Four of these uprights join a robot's lower frame to the plate that steadies its neck, so 400 are needed a year. Measured from the centre of the lower frame's flat top, each stands at x ±74, y ±108 and leans 9° toward the middle in y, up to the level underside of the neck plate at z 434; a battery tray slides out between the left and right pairs and takes up 61 mm on each side of the middle. A hard push on the robot's head arrives at the neck plate as about 116 N sideways, shared by all four.

Each post takes 29 N at its top. Treated as a cantilever 434 mm high, with no help from the joint above, it sees 12.6 N m at the foot.

A 20 mm square tube with a 1.5 mm wall and rounded corners has a section modulus of about 580 mm³, so the stress is 22 MPa. Stiffness and easy welding matter more than strength here, and S235 tube offers both. Its inner face stands at x 64, 3 mm clear of the battery tray.

The only work is sawing. Both ends are mitred at 9° and parallel, so they sit flat on the level plates above and below. The length along the axis is 434 / cos 9° = 439.4 mm. Left, right, front and rear are then the same piece, turned round, and one saw setting makes all 400.

CAD program (CadQuery, mm):

```python
"""Post. The origin lies in the middle of its foot, not of the frame, and z runs up the tube. Stood on its lower cut, it leans toward -y."""

import math
import cadquery as cq

THICK_T = 5
STEEL_T = 3
WALL = 4
NECK_Z = 644
WHEEL_D = 150
AXLE_Z = WHEEL_D / 2
TAB_Z = 37
BUFFER_H = 15
TRAVEL = 10
SPRING_FITTED = 2 * BUFFER_H + TRAVEL
SPRING_Z = AXLE_Z + TAB_Z + THICK_T
BRIDGE_Z = SPRING_Z + SPRING_FITTED + STEEL_T
POST = 20
POST_WALL = 1.5
POST_LEAN = 9
RING_T = 12
RING_Z = NECK_Z - WALL - RING_T
COLLAR_H = 20
COLLAR_GAP = 8
COLLAR_Z = RING_Z - COLLAR_GAP - COLLAR_H
POST_TOP = COLLAR_Z - 2 * STEEL_T


def post_length():
    return (POST_TOP - BRIDGE_Z) / math.cos(math.radians(POST_LEAN))


def rounded_bar(width, radius):
    return (
        cq.Workplane("XY", origin=(0, 0, -POST))
        .rect(width, width)
        .extrude(post_length() + 2 * POST)
        .edges("|Z")
        .fillet(radius)
    )


tube = rounded_bar(POST, 2 * POST_WALL).cut(rounded_bar(POST - 2 * POST_WALL, POST_WALL))

mitre = POST * math.tan(math.radians(POST_LEAN))
between_cuts = (
    cq.Workplane("YZ")
    .polyline([
        (-POST, mitre),
        (POST, -mitre),
        (POST, post_length() - mitre),
        (-POST, post_length() + mitre),
    ])
    .close()
    .extrude(POST, both=True)
)

result = tube.intersect(between_cuts)
```
